Behind the robot's vertical axis a motor with brake lies horizontal and travels with the carriage. Cover it, and use the cover to carry the end of the cable chain and an air manifold. 300 a year.

Datum: the shaft's axis and the motor's front face; x to the right seen from the front, y to the rear, z up.

- Motor and brake: 57 across, 116 long, socket on top up to z 37. They run warm.
- Axis body: 88 wide, closes the front. Four posts from it end at y 150, x ±37.5, z −17 and 15, tapped M4.
- Chain: 32 × 17, arrives from the right at y 87. Its end bracket's top face is at z 41.5, with M3 threads at x 16.5, y 80 and 94. A lower run lies beneath the hood, its top at z −30. The chain brings the manifold's air tube and three leads: two to sockets on top of the motor and brake, and one that runs on down beside the motor to a sensor on the axis body.
- Manifold: 50 × 24, on the rear. M3 screws at x −10 and 12, z 17; a 6 mm tube fitting enters at x −22, z 27.

The hood is one piece of 1.5 mm 5052, laser cut and bent into a top, a rear wall and two sides. The axis body closes the front. The bottom stays open, but warm air rises, and a closed top would hold it round the motor and brake. The top therefore has seven slots 4 × 44, 10 apart about the middle, from y 12 to 56. Air comes in below and leaves through them.

The hood comes off upward. A notch only as deep as the chain needs, 21, would be closed all round the leads, and no hand reaches their sockets under the top. The notch therefore runs on down to the lower edge, 71 deep. With the manifold off, its feed tube pulled and the screws of posts and chain out, the hood lifts straight up, and the chain and leads stay where they are.

It is 88 wide to match the body, 151.5 deep to rest on the four posts, and 71 high. Its lower edge is 2 above the chain's lower run.

The top lies directly on the chain's end bracket, held by two M3 screws. The notch in the right side, 34 wide and open at the lower edge, lets the 32 × 17 chain in.

The rear wall has four 4.5 mm holes for the posts, and two 4.2 mm holes for pressed-in M3 nuts. The manifold is therefore screwed on from outside, with no nut to hold within. A 13 mm hole passes the feed fitting.

The part in FreeCAD (millimetres):

```python
"""Z motor hood. Its origin is the middle of the top's front edge."""

import FreeCAD as App
import Part
from FreeCAD import Vector


def pm(*sizes):
    """Each size to both sides of the middle."""
    return [side * size for size in sizes for side in (-1, 1)]


def grid(first, second):
    return [(a, b) for a in first for b in second]


def row(count, pitch, middle=0):
    return [middle + pitch * (n - (count - 1) / 2) for n in range(count)]


def shifted(pattern, a, b=0):
    return [(p + a, q + b) for p, q in pattern]


CLEAR = {2.5: 2.9, 3: 3.4, 4: 4.5, 5: 5.5, 6: 6.6, 8: 9}
CLINCH = {3: (4.2, 6.3, 1.5), 4: (5.4, 7.9, 2)}  # hole, body, height
SHEET = 1.5
WEB_LOW = -5
MOUNT_T = 8
MOTOR_FACE = WEB_LOW - MOUNT_T
X_NOW = -115
UPRIGHT_Y = 330
UPRIGHT_CELLS = [(12, 31), (41, 63)]
DUCT_Y = UPRIGHT_Y + sum(UPRIGHT_CELLS[1]) / 2
BEAM_Z = 416
COVER_LOW = 27
SEAT_Y = UPRIGHT_Y + COVER_LOW  # plane of the X rail seats
X_CHEEK_TOP = 62  # from the X rail seats forward to the rear face of the axis body
Z_BODY_W = 88
RIB_SCREW_V = pm(37.5)
Z_SEAT_Y = SEAT_Y - X_CHEEK_TOP + MOTOR_FACE
Z_HOOD_U, Z_HOOD_POST, Z_HOOD_POSTS = (63, 134), 150, grid([74, 106], RIB_SCREW_V)
Z_HOOD_FRONT = Z_SEAT_Y - MOTOR_FACE
MANIFOLD_AT = (-120, 530)
MANIFOLD_Z = 4
MANIFOLD_FEED = -17
MANIFOLD_SCREWS = [(-5, -6), (17, -6)]
CHAIN_W = 32
LINK = 18.5
CHAIN_START = -247
LOWER_LINKS = 19
UPPER_LINKS = 10
CHAIN_TURN = CHAIN_START + LOWER_LINKS * LINK
CHAIN_END = CHAIN_TURN - UPPER_LINKS * LINK
BRACKET_SCREWS = grid([-18], pm(7))


def slab(xs, ys, zs):
    sizes = [abs(b - a) for a, b in (xs, ys, zs)]
    return Part.makeBox(*sizes, Vector(min(xs), min(ys), min(zs)))


def bend(centre, out, along, t=SHEET):
    """A quarter bend from the top down to a flange on the side out, inside radius t."""
    up = Vector(0, 0, 1)
    slant = (out + up) * 0.5 ** 0.5
    outer = [centre + way * (2 * t) for way in (up, slant, out)]
    inner = [centre + way * t for way in (out, slant, up)]
    section = Part.Wire([
        Part.Arc(*outer).toShape(),
        Part.LineSegment(outer[2], inner[0]).toShape(),
        Part.Arc(*inner).toShape(),
        Part.LineSegment(inner[2], outer[0]).toShape(),
    ])
    return Part.Face(section).extrude(along)


def window(x, y, size, radius, depth):
    opening = Part.makeBox(size[0], size[1], depth, Vector(x - size[0] / 2, y - size[1] / 2, -depth))
    corners = [e for e in opening.Edges if abs(e.Length - depth) < 1e-6]
    return opening.makeFillet(radius, corners)


def on_z_hood(pattern):
    """Places (x, z) on the machine as they lie on the hood's rear wall."""
    return shifted(pattern, -X_NOW, -BEAM_Z - Z_HOOD_U[1])


def z_hood_screws():
    return [(X_NOW - v, BEAM_Z + u) for u, v in Z_HOOD_POSTS]


half, depth, height = Z_BODY_W / 2, Z_HOOD_POST + SHEET, Z_HOOD_U[1] - Z_HOOD_U[0]
duct = DUCT_Y - Z_HOOD_FRONT
flat_x, flat_y = half - 2 * SHEET, depth - 2 * SHEET

top = slab(pm(flat_x), (0, flat_y), (-SHEET, 0))
flanges = [
    bend(Vector(-flat_x, flat_y, -2 * SHEET), Vector(0, 1, 0), Vector(2 * flat_x, 0, 0)),
    slab(pm(half - SHEET - 0.3), (depth - SHEET, depth), (-height, -2 * SHEET)),
]
for side in (-1, 1):  # the flanges at x cover the edges of the one at y
    flanges.append(bend(Vector(side * flat_x, 0, -2 * SHEET), Vector(side, 0, 0), Vector(0, flat_y, 0)))
    flanges.append(slab((side * (half - SHEET), side * half), (0, depth), (-height, -2 * SHEET)))
hood = top.multiFuse(flanges).removeSplitter()

# the drag chain comes in, and the hood lifts off past it
hood = hood.cut(slab((half - 6, half), (duct - CHAIN_W / 2 - 1, duct + CHAIN_W / 2 + 1), (-height, 0)))

# warm air goes out
openings = [window(x, y, (4, 44), 1.9, SHEET) for x, y in grid(row(7, 10), [34])]

for x, y in shifted(BRACKET_SCREWS, CHAIN_END - X_NOW, duct):
    openings.append(Part.makeCylinder(CLEAR[3] / 2, SHEET, Vector(x, y, -SHEET)))

for pattern, d in (
    (z_hood_screws(), CLEAR[4]),
    (shifted(MANIFOLD_SCREWS, *MANIFOLD_AT), CLINCH[3][0]),
    (shifted([(MANIFOLD_FEED, MANIFOLD_Z)], *MANIFOLD_AT), 13),
):
    for x, z in on_z_hood(pattern):
        openings.append(Part.makeCylinder(d / 2, SHEET, Vector(x, depth, z), Vector(0, -1, 0)))

hood = hood.cut(openings).removeSplitter()

result = hood
Part.show(result)
```
